Hot R134a vapour leaves a chiller's compressor and must reach the condenser. The datum is the open end of the condenser's inlet tube, which faces right; distances are in mm.
- Condenser tube: bore 6.2, entered by 8.
- Compressor stub: also faces right; bore 6.1, entered by 8. Its mouth is 10 to the left, 112.5 to the rear and 101.5 up.
- The compressor moves on soft rubber mounts; the condenser is fixed. The joints must not crack.
- A steel deck, 22 to 25.5 up, has its edge 8 to the right.
- The plastic cover stands 29 to the right at datum height and leans in to 23 at 191 up. Keep 10 away from it.
- A probe pocket, 8 in diameter and 18 long, is brazed upright along the pipe near the compressor.
- Pressure up to 25 bar.
- Joints are made by torch before the cover is fitted. One per chiller, 4,000 a year.

The shortest way would drop about 101 mm from stub to condenser. The pipe would be stiff, and each movement of the compressor would work on the brazed joints. So it first rises 90 mm, crosses to the front and then drops 191 mm. For a given sideways movement, the bending stress in a leg held at both ends falls with the square of its length. The long leg therefore sees (101 / 191)² = 0.28 of what the short one would.

Soft copper tube of 6 x 0.8 mm fits both sockets with a narrow gap for the braze. At 25 bar it sees 2.5 x 4.4 / 1.6 = 6.9 MPa. All bends have a radius of 12 mm, two diameters.

The first leg rises 14 mm to the right of the stub's mouth, so its bend begins just clear of the stub. It has 66 mm of straight tube, enough for the probe pocket. The long leg leans outward by 11 mm on its way down. This takes it past the deck's edge with about 2.5 mm to spare, and it still stays 11 mm from the cover.

The model, in build123d:

```python
"""Discharge pipe. x points right, y to the rear and z up; the brief's datum lies at (102, -152.5, 88.5)."""

from build123d import *

SIDES = (-1, 1)
TUBE_PITCH = 25
TUBES = 10
PIPE_D = 6
PIPE_WALL = 0.8
PIPE_R = 12
FIN_Y = -40
FIN_Z = 76
TUBE_YS = [FIN_Y + (k - (TUBES - 1) / 2) * TUBE_PITCH for k in range(TUBES)]
LOW_ROW, TOP_ROW = (FIN_Z + s * TUBE_PITCH / 2 for s in SIDES)
SOCKET_X = 94
RISER_X = 117
LOOP_X = 106
DISCHARGE = (84, -40, 190)
DISCHARGE_PIPE = ([DISCHARGE, (LOOP_X, *DISCHARGE[1:]), (LOOP_X, DISCHARGE[1], 280), (LOOP_X, TUBE_YS[0], 280),
                   (RISER_X, TUBE_YS[0], TOP_ROW), (SOCKET_X, TUBE_YS[0], TOP_ROW)], PIPE_D, PIPE_WALL, PIPE_R)


def tube(path, d, wall):
    with BuildPart() as body:
        with BuildSketch(Plane(path @ 0, z_dir=path % 0)):
            Circle(d / 2)
            Circle(d / 2 - wall, mode=Mode.SUBTRACT)
        sweep(path=path)
    return body.part


def pipe(corners, d, wall, radius):
    with BuildLine() as path:
        FilletPolyline(*corners, radius=radius)
    return tube(path.wire(), d, wall)


result = pipe(*DISCHARGE_PIPE)
```
